The side rails of a teaching rover are aluminium channels, 38.1 mm square outside with 2.3 mm walls, open along the bottom. Their sawn ends need closing so that no one is cut and fingers stay away from what turns inside. The rail's top wall has a 3.6 mm hole on its centre line, 9.5 mm from the end, which may be used for fixing. At mid-height, 19.05 mm in from the end, a shaft coupler turns on a crosswise axis, and its screw heads sweep a radius of 11.7 mm, the one at the rail's middle 10.9 mm. The caps come off for service with a screwdriver or key, and all ends should take the same one. That makes 80 a year.

The cap is a 38.1 mm square plate, flush with the rail, with its corners rounded to 1.5 mm like the channel's upper two. It is 3.5 mm thick at the sides and bowed by another 2 mm in the middle. The edges of the channel's legs are rounded to only 0.4 mm, so 1.5 mm all through would leave about 0.5 mm of the sawn end bare at each lower corner. For the 2 mm next to the rail, the cap's two lower corners therefore have a radius of 0.4 mm. In front of that they go back to 1.5 mm, because the 0.8 mm bevel round the face has no room on the smaller radius.

Two lips, 3 mm deep, fit between the side walls with 0.3 mm of play each and locate it. One tongue under the top wall takes a single 2.9 mm thread-forming screw through the existing hole. The tongue is 8.5 mm high, so a 9.5 mm screw gets about 7 mm of thread.

That tongue reaches toward the coupler, so I cut it back to a radius of 12.5 mm round the shaft's axis. The screw head beside it then passes with 1.6 mm to spare, and one design suits all four ends.

It is printed in PETG, standing on its top edge, with support under the tongue, which starts 2.3 mm above the bed, and under the ends of the lips. At this volume that costs no tooling.

CAD program (build123d, mm):

```python
"""End cap. Closes a rail; z = 0 is the rail's end and y is up."""

from build123d import *

PILOT_29 = 2.3
PRINT_GAP = 0.3
CHANNEL, WALL, CHANNEL_R = 38.1, 2.3, 1.5
LEG_TIP_R = 0.4  # the edges of the channel's legs
HOLE_PITCH = 19.05
END_CAP_T, END_CAP_BOW, END_CAP_EDGE = 3.5, 2, 0.8
CORNER_T = 2  # thickness of the fuller lower corners, which ends below the bevel
PINCH_ROOM = 12.5  # radius that the cap's tongue leaves round the axle; the screw head beside it sweeps 10.9
DOWN = (Align.CENTER, Align.CENTER, Align.MAX)


def at(x, y, z, way=(0, 0, 1), x_dir=None):
    """A place whose z axis points along way."""
    return Location(Plane((x, y, z), x_dir or ((0, 1, 0) if abs(way[0]) > 0.9 else (1, 0, 0)), way))


def bore(places, d, depth=None):
    """Cuts round holes down the z axis of each place: through all, or to a depth."""
    with Locations(*places):
        Hole(d / 2, depth)


half, inside = CHANNEL / 2, CHANNEL / 2 - WALL - PRINT_GAP
with BuildPart() as p:
    with BuildSketch(Plane.XZ):
        with BuildLine():
            Polyline((-half, END_CAP_T), (-half, 0), (half, 0), (half, END_CAP_T))
            ThreePointArc((half, END_CAP_T), (0, END_CAP_T + END_CAP_BOW), (-half, END_CAP_T))
        make_face()
    extrude(amount=half, both=True)
    fillet(p.edges().filter_by(Axis.Z), CHANNEL_R)
    chamfer(p.faces().sort_by(Axis.Z)[-1].edges(), END_CAP_EDGE)
    with BuildSketch() as strip:  # fills the lower corners, to cover the ends of the legs
        with Locations((0, -half)):
            Rectangle(CHANNEL, 2 * CHANNEL_R, align=(Align.CENTER, Align.MIN))
        fillet(strip.vertices().group_by(Axis.Y)[0], LEG_TIP_R)
    extrude(amount=CORNER_T)
    with Locations((-inside + 1, -1), (inside - 1, -1)):  # locating lips
        Box(2, 30, 3, align=DOWN)
    with Locations((0, inside + PRINT_GAP - 4.25)):  # tongue for the screw
        Box(9, 8.5, 13.5, align=DOWN)
    bore([at(0, 0, -HOLE_PITCH, (1, 0, 0))], 2 * PINCH_ROOM)
    bore([at(0, half, -HOLE_PITCH / 2, (0, 1, 0))], PILOT_29, 12)

result = p.part
```
